Inside a pump controller, air leaves a brake resistor towards the rear, carrying up to 200 W, and this part must turn it upwards to the exhaust fan before it meets a circuit board. With x from the case's centreline, y forward from its rear edge and heights from its floor, the resistor spans x = -33.5 to 83.5 from y = 83 on, with fin gaps from 2 to 19.5 mm high and a surface near 150 °C; the board spans x = -80 to 40 and ends at y = 64, and the fan's frame starts 26.5 mm up. M4 studs stand 8.5 mm out of the floor at (-12, 75), where a hexagonal post 8 mm across is screwed on, and at (40, 75), which takes a nut. Two more such posts at (-46, 70) and (62, 64) limit the width, and yearly demand is 2,000.

An upright wall between resistor and board does the job, with a foot to hold it on the two studs. Both are one strip of 1.5 mm aluminium 5052-H32, punched and folded once. The metal is not troubled by a 150 °C neighbour, which many plastics would be.

The wall stands 1 mm in front of the board's edge. That leaves 16.5 mm to the resistor, where the air can turn upwards. It is 25 mm high: 5.5 mm above the top of the fin gaps, so the jets strike metal, and 1.5 mm below the fan's frame.

It is 94 mm wide, from x = -39 to 55. This covers the part of the board that lies behind the resistor, and leaves 3 mm to the post at each end.

The foot is 16 mm deep and stops 2 mm short of the resistor. Its 4.8 mm holes lie 10 mm from the wall's outer face, so the nut on one stud and the post on the other both clear the bend.

The part in build123d (millimetres):

```python
"""Air deflector, drawn upside down: the foot's underside is z = 0 and the wall points to -z.

Half a turn about the y axis puts it in its place in the case, so x here is -x there.
"""

from collections import namedtuple
from build123d import *

SHEET, BEND_R = 1.5, 1.5
FOLD = SHEET + BEND_R
M4_CLEAR = 4.8
COLLAR_D, COLLAR_H = 4 + SHEET, 1.5  # extruded round the M4 threads in sheet
Flange = namedtuple("Flange", "angle edge span depth holes")
TIE_POSTS = [(80, 64), (62, 64), (-12, 75), (-46, 70)]
DEFLECTOR_SPAN, DEFLECTOR_Y, DEFLECTOR_FOOT = (-55, 39), 65, 16  # it turns the brake's hot air up, away from the interface board
DEFLECTOR_FLANGE, DEFLECTOR_STUDS = Flange(270, -DEFLECTOR_Y, DEFLECTOR_SPAN, 25, []), [(40, 75), TIE_POSTS[2]]
DOWN = (Align.CENTER, Align.CENTER, Align.MAX)


def between(left, right, low, high):
    return [(left, low), (right, low), (right, high), (left, high)]


def flange(f, tapped=False):
    """A flange folded down from a sheet whose outside is z = 0; tapped holes have an extruded M4 collar."""
    way = 1 if f.angle in (0, 270) else -1
    start, end = sorted(way * s for s in f.span)
    with BuildPart() as part:
        with BuildSketch(Plane.XZ.offset(-end)):
            with Locations((f.edge - FOLD, -FOLD)):
                Circle(FOLD)
                Circle(BEND_R, mode=Mode.SUBTRACT)
                Rectangle(FOLD, FOLD, align=Align.MIN, mode=Mode.INTERSECT)
            Polygon(*between(f.edge - SHEET, f.edge, -f.depth, -FOLD), align=None)
        extrude(amount=end - start)
        for along, depth in f.holes:
            with Locations(Location((f.edge, way * along, -depth), (0, 90, 0))):
                if tapped:
                    Cylinder(COLLAR_D / 2, SHEET + COLLAR_H, align=DOWN)
                Hole(2 if tapped else M4_CLEAR / 2, FOLD)
    return part.part.rotate(Axis.Z, f.angle)


def underside(points):
    return [(-x, y) for x, y in points]


with BuildPart() as part:
    with BuildSketch():
        Polygon(*between(*DEFLECTOR_SPAN, DEFLECTOR_Y + FOLD, DEFLECTOR_Y + DEFLECTOR_FOOT), align=None)
        with Locations(underside(DEFLECTOR_STUDS)):
            Circle(M4_CLEAR / 2, mode=Mode.SUBTRACT)
    extrude(amount=-SHEET)
    add(flange(DEFLECTOR_FLANGE))

result = part.part
```
